This cover hides the belt drive on a pool cleaner's right side and steadies two roller ends. Datum: x from the robot's mid plane, y along, z above the pool floor.

Two 8 mm axles at y ±156, z 48 end at x 209.5. Round each turns an acetal pulley at 38 rpm. Its bore is 15.2 mm at its end face, x 207, and 15.0 mm at x 196; it needs a journal there. A 10 mm belt centred on x 200.75 pulls the rear pulley with 140 N and reaches 24.5 mm from its axis. Inboard of it each pulley has a 54 mm flange that ends at x 195, too wide for the cover to reach over. A screw head at y 0, z 57.5 reaches x 210.6.

Four posts, 8.7 mm across, end at x 203 at (y, z) ±72, 97 and ±97, 59. They are cored for 4.2 mm screws, whose heads must be covered by 10.3 mm plugs. The shell above ends at z 140.5, but for two tabs at y ±50, up to 30 mm wide, that reach down behind the cover to z 115. They stand at about x 194 where they pass its top edge, and their screw heads reach x 200.

Sun, chlorine and knocks against pool walls. 30,000 a year.

Sunlight points to ASA, and the journals and screw wells make it a moulding. The wall is 2.5 mm. The outer face is crowned and reaches x 215, so its inside clears the screw head by 0.9 mm. The rounded ends reach y ±185 and clear the belt by about 0.7 mm at the closest point.

Each journal is a hollow stub, 15 mm at its root and 14.7 mm at its tip, which gives the pulley about 0.3 mm of play. If the stub alone took 140 N, 10 mm from its root, it would see 4.7 MPa. Its 8.4 mm bore takes the axle and ends at x 209.8, just beyond the axle's end. Six short ribs round the stub stop the pulley at x 207.4.

At each post a 2 mm deep tapered recess centres the cover. The screw's head lies in a 10.35 mm well that also takes the plug. All of this draws along x, so two mould plates are enough.

CAD program (build123d, mm):

```python
"""Right cover. The program's X, Y and Z are the brief's y, z and x."""

import math
from build123d import *

WALL, RIB, DRAFT, FINE = 2.5, 1.6, 1.0, 0.6
CLEAR = {2.9: 3.2, 3.5: 3.9, 4.0: 4.5, 4.2: 4.6}
ROLLER_Y = 156
ROLLER_Z = 48
CABLE_D = 8
COVER_X, COVER_EDGE, COVER_NOSE_EDGE, COVER_CROWN_R, COVER_CROWN_Z = 215, 191, 195.5, 700, 95
COVER_FOOT, COVER_TOP, CREASE, COVER_BEVEL_X = 19, 140, (103, 127), 204
COVER_SPOTS = [(-72, 97), (72, 97), (-97, 59), (97, 59)]
POST_X = 203
CAP_D = 10.3
AXLE_D = 8
AXLE_X = 209.5
SHORT_ROW = (195, 207)
CUT, KEEP = Mode.SUBTRACT, Mode.INTERSECT
MID = [(0, 0)]


def discs(d, spots=MID):
    with BuildSketch() as sketch:
        with Locations(spots):
            Circle(d / 2)
    return sketch.sketch


def oblongs(w, h, r=0, spots=MID, turn=0):
    with BuildSketch() as sketch:
        with Locations(spots):
            if r >= min(w, h) / 2:
                SlotOverall(max(w, h), min(w, h), rotation=turn + 90 * (h > w))
            elif r:
                RectangleRounded(w, h, r, rotation=turn)
            else:
                Rectangle(w, h, rotation=turn)
    return sketch.sketch


def spokes(count, r0, r1, w, start=0):
    with BuildSketch() as sketch:
        with PolarLocations((r0 + r1) / 2, count, start):
            Rectangle(r1 - r0, w)
    return sketch.sketch


def grown(sketch, by):
    return offset(sketch, by, kind=Kind.INTERSECTION, mode=Mode.PRIVATE) if by else sketch


def prism(sketch, z0, z1, draft=DRAFT, mode=Mode.ADD, on=Plane.XY):
    """Extrudes a sketch from level z0 to level z1; it narrows towards z1 by the draft."""
    way = on.z_dir * (1 if z1 > z0 else -1)
    faces = [f.moved(on.offset(z0).location) for f in sketch.faces()]
    return extrude([f if f.normal_at().dot(way) > 0 else -f for f in faces], abs(z1 - z0), taper=draft, mode=mode)


def peg(d, z0, z1, spots=MID, draft=DRAFT, mode=Mode.ADD, on=Plane.XY):
    return prism(discs(d, spots), z0, z1, draft, mode, on)


def hole(d, z0, z1, spots=MID, draft=0, on=Plane.XY):
    return peg(d, z0, z1, spots, draft, CUT, on)


def lead_in(d, z, deep, spots=MID, on=Plane.XY):
    """Chamfers the mouth of a bore at level z; deep is signed."""
    return hole(d + 2 * abs(deep), z, z + deep, spots, 45, on)


def cover_outline():
    with BuildSketch() as sketch:
        with BuildLine():
            nose = ThreePointArc((156, COVER_FOOT), (184, 42), (181, 68))
            Line((0, COVER_FOOT), nose @ 0)
            Polyline(nose @ 1, CREASE, (90, COVER_TOP), (0, COVER_TOP))
            mirror(about=Plane.YZ)
        make_face()
        fillet([v for v in sketch.vertices() if v.Y > COVER_TOP - 1 and abs(v.X) > 1], 22)
    return sketch.sketch


def cover_face(z):
    return COVER_X - COVER_CROWN_R + math.sqrt(COVER_CROWN_R ** 2 - (z - COVER_CROWN_Z) ** 2)


def cover_body(inset):
    lean = Vector(0, cover_face(CREASE[1]) - COVER_BEVEL_X, COVER_TOP - CREASE[1]).normalized()
    with BuildPart() as body:
        prism(grown(cover_outline(), -inset), COVER_EDGE, COVER_X + 1)
        peg(2 * (COVER_CROWN_R - inset), -200, 200, [(COVER_CROWN_Z, COVER_X - COVER_CROWN_R)], 0, KEEP, Plane.YZ)
        split(bisect_by=Plane(Vector(0, COVER_TOP, COVER_BEVEL_X) - lean * inset, z_dir=lean), keep=Keep.BOTTOM)
        if not inset:
            fillet([e for e in body.edges() if e.bounding_box().min.Z > COVER_BEVEL_X - 1 and e.bounding_box().size.X + e.bounding_box().size.Y > 2], 1.5)
    return body.part


cable = False

axles, skin = [(-ROLLER_Y, ROLLER_Z), (ROLLER_Y, ROLLER_Z)], COVER_X - WALL
with BuildPart() as cover:
    add(cover_body(0))
    add(cover_body(WALL), mode=CUT)
    prism(oblongs(400, 70, 0, [(0, 37)]), COVER_EDGE, COVER_NOSE_EDGE, mode=CUT)
    prism(oblongs(134, 20, 0, [(0, COVER_TOP)]), COVER_EDGE, COVER_NOSE_EDGE - 0.7, mode=CUT)
    peg(CAP_D + 4, skin + 0.6, POST_X - 2, COVER_SPOTS)
    hole(9.2, POST_X - 2, POST_X, COVER_SPOTS, 8)
    hole(CAP_D + 0.05, COVER_X + 1, POST_X + WALL, COVER_SPOTS, FINE)
    hole(CLEAR[4.2], POST_X, POST_X + WALL, COVER_SPOTS)
    peg(15, skin - 0.6, SHORT_ROW[0] + 1, axles, FINE)  # the pulley runs on this, under the whole width of the short belt
    peg(14.6, SHORT_ROW[0] + 1, SHORT_ROW[0], axles, 40)
    for spot in axles:  # the pulley's end runs on these ribs
        prism(spokes(6, 7, 10.5, RIB).moved(Pos(spot)), skin - 0.6, SHORT_ROW[1] + 0.4)
    hole(AXLE_D + 0.4, SHORT_ROW[0], AXLE_X + 0.3, axles, FINE)
    lead_in(AXLE_D + 0.3, SHORT_ROW[0], 0.7, axles)
    if cable:
        prism(oblongs(CABLE_D + 5, 80, CABLE_D, [(0, 148)]), COVER_X + 1, COVER_EDGE - 1, mode=CUT)

result = cover.part
```
